A servo that swings a small robot's leg has to hang under the flat web of a fork, and this part connects the two. From the servo's middle on its pitch axis, the case is 32.5 mm wide along the axis and reaches 13.5 mm up, with M2 threads in both side faces 11 mm up, at 0 and 24.5 mm to the rear, and 16 mm horns turn close outside those faces; the web's underside is 16.5 mm up, with 2.2 mm holes 10 mm to either side, in rows 0.5 mm ahead of the axis and 23.5 mm behind it. Peak torque about the pitch axis is 2.92 N m, the robot works indoors, and the order is for four a year.

The threads are in the servo's sides and the fork is above, so the natural form is a U over the case. I laser-cut it from 1 mm 5052 sheet and fold it twice.

Web and case are 2 mm apart inside, enough for the 1.6 mm heads of the M2 screws that go up into the fork. These are fitted before the servo.

The U is 33 mm wide inside, 0.5 more than the case, to allow for two bends that may each be 0.25 mm out. One side is screwed tight and a shim fills the other, so the web's holes are offset by 0.25 mm to keep the servo central.

Four side screws, 24.5 mm apart in pairs, take 2.92 / (2 x 0.0245) = 60 N each, or 30 N/mm² of bearing. The flanges reach down 8 mm at the screws, which leaves 0.5 mm above the horns, and only 5 mm between them. The web has a 12 x 20 mm window.

The part in build123d (millimetres):

```python
"""Hip cap, drawn upside down: z runs down from the web's upper face and y to the rear, and the servo's middle is at (-0.25, 0, 16.5).
Its shim lies on +x; the web's holes are centred over the servo."""

import math
from build123d import *

THIN = 1.0
M2, M25, M3 = 2.0, 2.5, 3.0
CLEAR = {M2: 2.2, M25: 2.7, M3: 3.4}
U_PLAY = 0.5
U_SHIFT = U_PLAY / 2  # of the servo from the middle of its U
HIP_SERVO_W = 32.5
HIP_SERVO_NOSE = 10
HIP_SERVO_ROWS = (0, 24.5)
HIP_SERVO_HOLE_Y = 11
HIP_Y = 4.5
HIP_CAP_RISE = 16.5
ROLL_Y = 16
HIP_CAP_HOLES = [(u, ROLL_Y + y) for u in (-10, 10) for y in (-12, 12)]
HIP_WINDOW = (12, 20, 3)


def chained(corners):
    """A face from corners (start, middle, end) that are arcs or points, joined by straight lines."""
    edges = []
    for (start, middle, end), following in zip(corners, corners[1:] + corners[:1]):
        if (start - end).length > 1e-6:
            edges.append(Edge.make_three_point_arc(start, middle, end))
        if (end - following[0]).length > 1e-6:
            edges.append(Edge.make_line(end, following[0]))
    face = Face(Wire(edges))
    return face if face.normal_at().Z > 0 else -face


def rounded(*points):
    """A polygon through (x, y) or (x, y, corner radius)."""
    corners = []
    for before, here, after in zip(points[-1:] + points[:-1], points, points[1:] + points[:1]):
        p, r = Vector(*here[:2]), here[2] if len(here) > 2 else 0
        a, b = (Vector(*before[:2]) - p).normalized(), (Vector(*after[:2]) - p).normalized()
        half = math.acos(a.dot(b)) / 2
        corners.append((p + a * (r / math.tan(half)), p + (a + b).normalized() * (r / math.sin(half) - r), p + b * (r / math.tan(half))))
    return chained(corners)


def mirrored(*half):
    """A polygon that is symmetric about its y axis, from its right half."""
    return rounded(*half, *[(-p[0], *p[1:]) for p in reversed(half)])


def box_outline(w, h, r):
    return mirrored((w / 2, -h / 2, r), (w / 2, h / 2, r))


def channel(span, depth, t):
    """Section of a folded U that stands on y = 0, span wide inside."""
    return mirrored((span / 2 + t, 0, 2 * t), (span / 2 + t, depth), (span / 2, depth), (span / 2, t, t))


def holes(d, points):
    return [Face(Wire.make_circle(d / 2, Plane(origin=(*p, 0)))) for p in points]


def folded_u(width, t, flange, flange_holes, web_holes):
    """A U with its web on z = 0 and two equal flanges, which take that width along x with play."""
    size, span = flange.bounding_box(), width + U_PLAY
    with BuildPart() as bracket:
        extrude(Plane.XZ * channel(span, size.max.Y + 1, t), amount=size.size.X, both=True)
        extrude(Plane.YZ * flange, amount=span, both=True, mode=Mode.INTERSECT)
        extrude([Plane.YZ * h for h in holes(CLEAR[M2], flange_holes)], amount=span, both=True, mode=Mode.SUBTRACT)
        extrude(web_holes, amount=t, mode=Mode.SUBTRACT)
    return bracket.part


HIP_CAP_SCREWS = [(y, HIP_CAP_RISE - HIP_SERVO_HOLE_Y) for y in HIP_SERVO_ROWS]


def hip_cap_flange():
    front, rear = -HIP_SERVO_NOSE + 1, HIP_SERVO_ROWS[1] + 2.7
    return rounded((front, 0), (rear, 0), (rear, 8, 2.4), (rear - 5.4, 8, 2.2), (rear - 5.4, 5, 0.7), (3, 5, 0.7), (3, 8, 2.2), (front, 8, 2))


web = holes(CLEAR[M2], [(u - U_SHIFT, y - HIP_Y) for u, y in HIP_CAP_HOLES]) + [Pos(-U_SHIFT, ROLL_Y - HIP_Y) * box_outline(*HIP_WINDOW)]

result = folded_u(HIP_SERVO_W, THIN, hip_cap_flange(), HIP_CAP_SCREWS, web)
```
